This box sits on an exoskeleton wearer's back and holds battery and electronics. Datum: middle of the face on the back plate; X to the wearer's right, Y up, Z rearward.

- Four M5 screws into the plate at X ±48, Y −56 and 38. The hip frame starts at Y −88.
- Battery 152 × 74 × 47 mm, with 6 mm foam before and behind. A fall on the back must not load it.
- Boards 132 × 74 and 60 × 74 mm, holes 5 mm in from the edges. Amplifier 44 × 56 × 26 mm, screws 54 mm apart.
- Top: the EEG cap's plug, 43 × 12 mm, at X −98, Z 25. It goes straight into the amplifier's socket, 15 mm above the amplifier's base.
- Bottom: two M16 glands at X ±102, threads 8 mm long, nuts 5 mm.
- Right: two 16 mm buttons. Left: a 19 × 12.7 mm switch and an 8 mm jack.
- A lid, held by M4 screws at X ±138, Y ±71, adds 6 mm of depth inside.
- 40 a year.

The heavy battery goes at the bottom, and the two boards and the amplifier stand side by side above it. That fills a box of 300 × 166 mm, whose lower edge stays 5 mm above the hip frame. It is 56 mm deep. The battery's rear face is then level with the rim, and its rear foam lies in the lid.

With so many openings and bosses, and 40 a year, I have it sintered in PA12, smoothed and painted. The walls are 3 mm, so a gland's 8 mm thread just takes its 5 mm nut. The switch's opening is 19.2 × 12.9 mm, measured after painting. At 19 × 12.7 mm, as large as the switch itself, it would leave no clearance, and paint would narrow it further.

A 2.5 mm wall round the battery runs the full depth, up to the lid. In a fall the lid bears on that wall and not on the cells. A 14 mm gap in it lets the battery's lead out.

Boards and amplifier stand on 7.5 mm bosses at Z = 10, with pilot holes for tapping screws. The lid's screws get heat-set inserts in 14 mm bosses, because they are undone for service. Their holes are 5.6 mm wide, because 5 mm would be 0.6 mm too tight for the usual M4 insert of 8 mm length; the bosses still leave 4.2 mm of wall.

CAD program (CadQuery, mm):

```python
"""Back box."""

import cadquery as cq

CLEAR = {2: 2.4, 2.5: 2.9, 3: 3.4, 4: 4.5, 5: 5.5, 6: 6.6, 8: 9}
PILOT_HOLE = 2.3
INSERT_D, INSERT_L = 5.6, 8  # hole for an M4 heat-set insert, and the insert's length
BOX = (300, 166, 56)
BOX_WALL = 3
BOX_R = 18
BOX_SCREWS = [(x, y) for x in (-48, 48) for y in (-56, 38)]
LID_SCREWS = [(x, y) for x in (-138, 138) for y in (-71, 71)]
BATTERY = (152, 74, 47)
BATTERY_AT = (0, -40)
TRAY_WALL = 2.5
BATTERY_LEAD_X = -42
BOSS_TOP = 10
POWER_BOARD, POWER_AT = (132, 74), (64, 41)
CONTROL_BOARD, CONTROL_AT = (60, 74), (-34, 41)
AMPLIFIER, AMPLIFIER_AT = (44, 56, 26), (-98, 51.5)
CAP_PLUG = (43, 12, 28)
SOCKET_Z = 15
GLAND_X, PORT_Z, STOP_Y, RESET_Y, SWITCH_Y, JACK_Y = 102, 32, -46, -12, -42, -14
GLAND_D = 16


def rounds(spots, d, z0, z1):
    """Cylinders of diameter d from z0 to z1 at each spot."""
    return cq.Workplane("XY", origin=(0, 0, z0)).pushPoints(spots).circle(d / 2).extrude(z1 - z0)


def block(xs, ys, zs):
    """A box between two values on each axis."""
    return (
        cq.Workplane("XY")
        .box(abs(xs[1] - xs[0]), abs(ys[1] - ys[0]), abs(zs[1] - zs[0]))
        .translate((sum(xs) / 2, sum(ys) / 2, sum(zs) / 2))
    )


def corner_holes(size, at=(0, 0)):
    return [(at[0] + i * (size[0] / 2 - 5), at[1] + j * (size[1] / 2 - 5)) for i in (-1, 1) for j in (-1, 1)]


AMPLIFIER_HOLES = [(AMPLIFIER_AT[0] + k * (AMPLIFIER[0] / 2 + 5), AMPLIFIER_AT[1]) for k in (-1, 1)]
BOARD_BOSSES = corner_holes(POWER_BOARD, POWER_AT) + corner_holes(CONTROL_BOARD, CONTROL_AT) + AMPLIFIER_HOLES


def battery_walls(z0, z1):
    """Box and lid meet on these walls, which take a fall on the back past the cells."""
    return (
        cq.Workplane("XY", origin=(*BATTERY_AT, z0))
        .rect(*(side + 1 + 2 * TRAY_WALL for side in BATTERY[:2]))
        .rect(*(side + 1 for side in BATTERY[:2]))
        .extrude(z1 - z0)
    )


w, h, deep = BOX
cavity = (
    cq.Workplane("XY", origin=(0, 0, BOX_WALL))
    .rect(w - 2 * BOX_WALL, h - 2 * BOX_WALL)
    .extrude(deep)
    .edges("|Z")
    .fillet(BOX_R - BOX_WALL)
)
box = (
    cq.Workplane("XY")
    .rect(w, h)
    .extrude(deep)
    .edges("|Z")
    .fillet(BOX_R)
    .faces("<Z")
    .edges()
    .fillet(3)
    .cut(cavity)
    .union(battery_walls(BOX_WALL, deep))
    .cut(block((BATTERY_LEAD_X - 7, BATTERY_LEAD_X + 7), (BATTERY_AT[1], 9), (BOSS_TOP, deep)))
    .union(rounds(BOARD_BOSSES, 7.5, BOX_WALL, BOSS_TOP))
    .cut(rounds(BOARD_BOSSES, PILOT_HOLE, 1.5, BOSS_TOP))
    .union(rounds(LID_SCREWS, 14, BOX_WALL, deep))
    .cut(rounds(LID_SCREWS, INSERT_D, deep - INSERT_L - 3, deep))
    .cut(rounds(BOX_SCREWS, CLEAR[5], 0, BOX_WALL))
)

buttons = (
    cq.Workplane("YZ", origin=(w / 2 - BOX_WALL, 0, 0))
    .pushPoints([(STOP_Y, PORT_Z), (RESET_Y, PORT_Z)])
    .circle(16.2 / 2)
    .extrude(BOX_WALL)
)
jack = cq.Workplane("YZ", origin=(-w / 2, JACK_Y, PORT_Z)).circle(8.2 / 2).extrude(BOX_WALL)
glands = (
    cq.Workplane("XZ", origin=(0, -h / 2 + BOX_WALL, 0))
    .pushPoints([(-GLAND_X, PORT_Z), (GLAND_X, PORT_Z)])
    .circle((GLAND_D + 0.2) / 2)
    .extrude(BOX_WALL)
)
# 0.2 mm wider and higher than the switch, after painting
switch = cq.Workplane("XY", origin=(-w / 2, SWITCH_Y, PORT_Z)).box(2 * BOX_WALL, 19.2, 12.9)
# the cap's plug reaches the amplifier's socket from outside
cap_plug = (
    cq.Workplane("XY", origin=(AMPLIFIER_AT[0], h / 2, BOSS_TOP + SOCKET_Z))
    .box(CAP_PLUG[0] + 1, 2 * BOX_WALL, CAP_PLUG[1] + 1)
    .edges("|Y")
    .fillet(2.5)
)

result = box.cut(buttons).cut(jack).cut(glands).cut(switch).cut(cap_plug)
```
